- Four of these clamp the two end caps of an air cylinder onto its tube.
- Each passes through 8.7 mm holes in both caps. The outer seats for the washers are 71.1 mm apart.
- On each seat: a split washer, 2 mm thick when flat, and a 5/16-24 UNF nut, 6.75 mm high.
- Beyond each seat there is 11.4 mm before the rod would stand out of the cap.
- Air at 10.3 bar pulls the caps apart with 8,350 N, shared by the four. The joint should hold about three times that in preload.
- Indoors, with some damp; the nuts are undone for service.
- 2,000 a year.

Three times 8,350 N, shared by four, is about 6,300 N a rod. Tightening to 10 N m gives that: 10 / (0.2 × 0.00794). On the thread's 37.4 mm² it makes 168 MPa, which plain C45 carries, so no alloy steel is needed.

Bright bar at 5/16 in is already the thread's outside diameter. A length is sawn, faced, chamfered and threaded at each end, then blackened. The middle keeps its bought diameter.

The rod is 90.7 mm long: 71.1 between seats, plus washer, nut and one pitch of thread at each end. It stops 1.6 mm inside the cap's face. Threads 16 mm long run 6 mm past the seat, so the nut can't reach their end before it clamps. The 0.7 mm chamfer goes just below the thread's root and starts the nut cleanly.

The model, in build123d:

```python
"""Tie rod."""

from build123d import *

IN = 25.4
TUBE_L = 1.9 * IN
CAP_T = 0.9 * IN
POCKET_H = 0.45 * IN
TIE_D, TIE_PITCH, TIE_CHAMFER = 5 / 16 * IN, IN / 24, 0.7  # 5/16-24 UNF
NUT_H = 17 / 64 * IN
SPLIT_T = 2
NUT_SEAT = CAP_T - POCKET_H
TIE_L = TUBE_L + 2 * (NUT_SEAT + SPLIT_T + NUT_H + TIE_PITCH)

with BuildPart() as rod:
    Cylinder(TIE_D / 2, TIE_L)
    chamfer(rod.edges().filter_by(GeomType.CIRCLE), TIE_CHAMFER)

result = rod.part
```
